The roller of a robot vacuum is driven from its left end by a belt and one gear pair. This case holds that drive. Datum: roller axis; x back, y up, z left from the roller housing's flat end; mm.

- Housing: arched opening 20.6 wide, round above the datum and open below; 2.9 mm screws at (10, 22) and (-30, 7).
- Output: a gear 22.3 across at z 2.5 to 6.9, on a shaft in an 8 x 16 x 5 bearing, z -3 to 2.
- Intermediate wheel: 27.2 across, from z 2.4, on a fixed 2 mm pin at (-8.3, 11.8), knurled for 2 mm at this case's end.
- Motor: on the housing's side at (-24.9, 31.6); can 27.7, boss 10 x 2 high, two M2.5 screws 16 apart, square to the belt.
- Lid: seat z 16.3, 2.2 mm screws at (13, 12) and (-10, 41); it steadies the pin's far end.

The floor is at y -19; keep 4 above it. The output turns at 1,200 rpm and gives 0.12 N m at a jam. Hair and dust outside. 50,000 a year.

Belt and gears have no adjustment, so this case alone sets their centres: 14.4 mm for the gears and 25.86 mm for the belt. That calls for a stiff material, glass-filled nylon, with all the seats in one moulding.

The bearing's seat is a round boss, 20.2 mm across, that reaches 4.2 mm into the housing's opening. The arch lines it up with the roller sideways and from above, and the two screws hold it there. A 1.2 mm ledge behind the bearing takes its thrust.

The floor is 2 mm thick, with walls about as thick. They stand some 0.5 mm off the gear and the wheel's flange, which keeps the lowest point 5 mm above the floor. The wheel's pin is pressed into a 1.98 mm hole, in a boss that ends 0.2 mm below the wheel for float. That hole is only 2.2 mm deep, so the lid has to steady the pin's far end against the belt's pull.

Screw ears lie outside the wall, out of the belt's way. The lid's bosses are tied to the case by ribs. At the brief's (13, 12), the lower boss would stand only 0.13 mm off the wall at its foot and 0.5 mm at the rim, and so thin a blade of steel won't last in the mould. So it stands at (12.5, 15.5), which leaves 1.2 mm at the foot. The lid's designer is asked to move the lid's hole and its ear there too, 3.5 mm up and 0.5 mm forward. They go up, not back, or the lid's ear would strike the screw lug of the left wheel's cover when the roller housing drops.

CAD program (FreeCAD, mm):

```python
"""Drive case."""

import math

import FreeCAD as App
import Part
from FreeCAD import Vector

SIDES = (-1, 1)  # left, right
DRAFT, ROUND_DRAFT = 0.6, 1  # degrees; the second for round walls that shrink onto their cores
TAPER = math.tan(math.radians(DRAFT))
THIN = 2.0
TIGHT = 0.08  # interference of a pin in plastic; this pin's hole takes a quarter of it, and the knurl adds to that
BOND = 0.12  # room for the adhesive in a moulded seat
CLEAR = 3.2
SMALL_BOSS = 5.5
SMALL_PILOT = 1.7
MODULE = 0.6
PINION_TEETH = 12
ROLLER_TEETH = 36
CLUSTER_AT = (2.4, 6.4)
PIN_D = 2
PIN_BOSS = 5
END_FLOAT = 0.2
PIN_PRESSED = PIN_D - TIGHT / 4
EAR_R = 3.2
BELT_CENTRES = 25.86
ROLLER_STAGE, CLUSTER_ANGLE, BELT_ANGLE = MODULE * (PINION_TEETH + ROLLER_TEETH) / 2, 125, 130
DRIVE_RIM = 16.3
DRIVE_EARS, DRIVE_BOSSES = ((10, 22), (-30, 7)), ((12.5, 15.5), (-10, 41))  # from the roller's axis: back, up; the first boss leaves room for 1.2 of mould steel beside the wall
ROLLER_MOTOR_SCREW = 8
ROLLER_MOTOR_BOSS = 10


def polar(r, angle, centre=(0, 0)):
    return centre[0] + r * math.cos(math.radians(angle)), centre[1] + r * math.sin(math.radians(angle))


def heading(a, b):
    return math.degrees(math.atan2(b[1] - a[1], b[0] - a[0]))


def girdle(circles, z, inset=0.0):
    """The outline of a band drawn round circles (x, y, radius), anticlockwise."""
    ways = [heading(a, b) - math.degrees(math.acos((a[2] - b[2]) / math.dist(a[:2], b[:2]))) for a, b in zip(circles, [*circles[1:], circles[0]])]

    def on(c, angle):
        return Vector(*polar(c[2] - inset, angle, c), z)

    edges = []
    for k, c in enumerate(circles):
        span = (ways[k] - ways[k - 1]) % 360
        edges.append(Part.Arc(on(c, ways[k - 1]), on(c, ways[k - 1] + span / 2), on(c, ways[k])).toShape())
        edges.append(Part.LineSegment(on(c, ways[k]), on(circles[(k + 1) % len(circles)], ways[k])).toShape())
    return Part.Wire(edges)


def lobes(circles, z0, z1, draft=DRAFT, inset=0.0):
    top_inset = inset + abs(z1 - z0) * math.tan(math.radians(draft))
    return Part.makeLoft([girdle(circles, z0, inset), girdle(circles, z1, top_inset)], True, True)


def bar(a, b, width, z0, z1, draft=DRAFT):
    """A round-ended rib from a to b."""
    return lobes([(*a, width / 2), (*b, width / 2)], z0, z1, draft)


def post(at, d, z0, z1, draft=DRAFT):
    """A round post, d across at z0, that narrows toward z1."""
    height = abs(z1 - z0)
    return Part.makeCone(d / 2, d / 2 - height * math.tan(math.radians(draft)), height, Vector(*at, z0), Vector(0, 0, z1 - z0))


def disc(at, d, z0, z1):
    return Part.makeCylinder(d / 2, z1 - z0, Vector(*at, z0))


def boss(at, d, root, tip):
    """A screw boss, d across at its tip."""
    return post(at, d, tip, root, -DRAFT)


def bore(at, d, mouth, end, lead=0.3, taper=0.0):
    """A hole with a lead-in chamfer at its mouth."""
    profile = [(0, mouth), (d / 2 + lead, mouth), (d / 2, mouth + math.copysign(lead, end - mouth)), (d / 2 - abs(end - mouth) * taper, end), (0, end), (0, mouth)]
    face = Part.Face(Part.makePolygon([Vector(at[0] + r, at[1], z) for r, z in profile]))
    return face.revolve(Vector(*at, 0), Vector(0, 0, 1), 360)


def cored(at, d, mouth, end):
    """A hole with draft, d across where a screw's thread grips it."""
    return bore(at, d + 0.1, mouth, end, taper=TAPER)


def gear_case(case, circles, axes, rim, thrust, motor, motor_hole, screws, screw_hole):
    """Floor and wall of a gear case; its motor sits under z = 0. thrust: the level of each gear that runs on a pin."""
    case = case.fuse(lobes(circles, 0, rim, ROUND_DRAFT, -0.1)).removeSplitter()
    case = case.cut(lobes(circles, THIN, rim, -ROUND_DRAFT, THIN + 0.1))
    case = case.multiFuse([boss(at, PIN_BOSS, THIN, level - END_FLOAT) for at, level in zip(axes, thrust)]).removeSplitter()
    holes = [bore(at, PIN_PRESSED, level - END_FLOAT, 0) for at, level in zip(axes, thrust)]
    holes += [disc(motor, motor_hole + 0.1, 0, THIN), *[disc(at, screw_hole, 0, THIN) for at in screws]]
    return case.cut(holes)


def lid_boss(at, root, rim):
    """A screw boss outside a gear case, on an ear that starts in the wall at root."""
    return [bar(at, root, 2 * EAR_R, 0, THIN), boss(at, SMALL_BOSS, THIN, rim), bar(at, root, THIN, THIN, rim - 0.5)]


def motor_screws(at, angle, pitch):
    return [polar(s * pitch, angle, at) for s in SIDES]


def drive_axes():
    """Motor, cluster, output."""
    cluster = polar(ROLLER_STAGE, CLUSTER_ANGLE)
    return [polar(BELT_CENTRES, BELT_ANGLE, cluster), cluster, (0, 0)]


def drive_circles():
    motor, cluster, output = drive_axes()
    return [(*output, 13.8), (*cluster, 16.2), (*motor, 13.2), (*cluster, 16.2)]


def drive_lid_ears():
    return [(at, polar(4.5, heading(at, toward), at)) for at, toward in zip(DRIVE_BOSSES, ((0, 0), drive_axes()[0]))]


def make_drive_case():
    motor, cluster, output = drive_axes()
    ears = [lobes([(*at, 4), (*cluster, 12)], 0, THIN) for at in DRIVE_EARS]
    for at, root in drive_lid_ears():
        ears += lid_boss(at, root, DRIVE_RIM)
    case = ears[0].multiFuse(ears[1:]).removeSplitter()
    case = gear_case(case, drive_circles(), [cluster], DRIVE_RIM, CLUSTER_AT[:1], motor, ROLLER_MOTOR_BOSS, motor_screws(motor, BELT_ANGLE + 90, ROLLER_MOTOR_SCREW), 2.8)
    case = case.fuse(post(output, 20.2, 0, -4.2)).removeSplitter()
    holes = [bore(output, 16 + BOND, THIN, THIN - 5), disc(output, 13.4, -5, 0)]
    holes += [disc(at, CLEAR, 0, THIN) for at in DRIVE_EARS]
    holes += [cored(at, SMALL_PILOT, DRIVE_RIM, 0) for at in DRIVE_BOSSES]
    return case.cut(holes).removeSplitter()


result = make_drive_case()
Part.show(result)
```
